A wall clock 660 mm across hangs from one screw at the top, on a hanger that holds its frame off the wall. Without further support it would swing in and rock.

- The frame's outer hoop is 6 mm mild steel rod, with its centreline at a radius of 327 mm and its rear crown 23.5 mm from the wall at the hanger.
- Support is needed near 3, 6 and 9 o'clock, so that the hoop stands parallel to the wall.
- Nothing may show from straight ahead.
- At four times the clock's weight, the lowest support presses on the wall with about 3 N.
- The end must not cut into paint or plaster.
- Three per clock, 6,000 a year.

The length follows from the hanger: 23.5 mm, so that the hoop stands equally far off the wall all round. The load is tiny, and what decides the section is that it must be hidden. A stub of the same 6 mm rod as the hoop, set square on its rear crown, is no wider than the rod in front of it.

Using the hoop's own mild steel rod also means that no other stock is needed, and the stub welds on with a bead on each side of the crown. Both ends have a 0.5 mm chamfer, so either end can face the wall and neither has a sharp rim. The stubs are cut to length, chamfered, tumbled, and powder coated with the frame.

The part in OpenSCAD (millimetres):

```openscad
// Wall spacer.

$fn = 96;

ROD_D = 6;
SPACER_CHAMFER = 0.5;
WALL_GAP = 5.5;  // behind the movement and its setting wheel
DIAL_T = 0.8;
CASE_T = 15.9;
CUSHION_T = 1.3;
CASE_FRONT_Z = WALL_GAP + CASE_T;
DIAL_Z = CASE_FRONT_Z + CUSHION_T;
RING_Z = DIAL_Z + DIAL_T;

module spacer() {
    rotate_extrude()
        polygon([
            [0, 0],
            [ROD_D / 2 - SPACER_CHAMFER, 0],
            [ROD_D / 2, SPACER_CHAMFER],
            [ROD_D / 2, RING_Z - SPACER_CHAMFER],
            [ROD_D / 2 - SPACER_CHAMFER, RING_Z],
            [0, RING_Z]
        ]);
}

spacer();
```
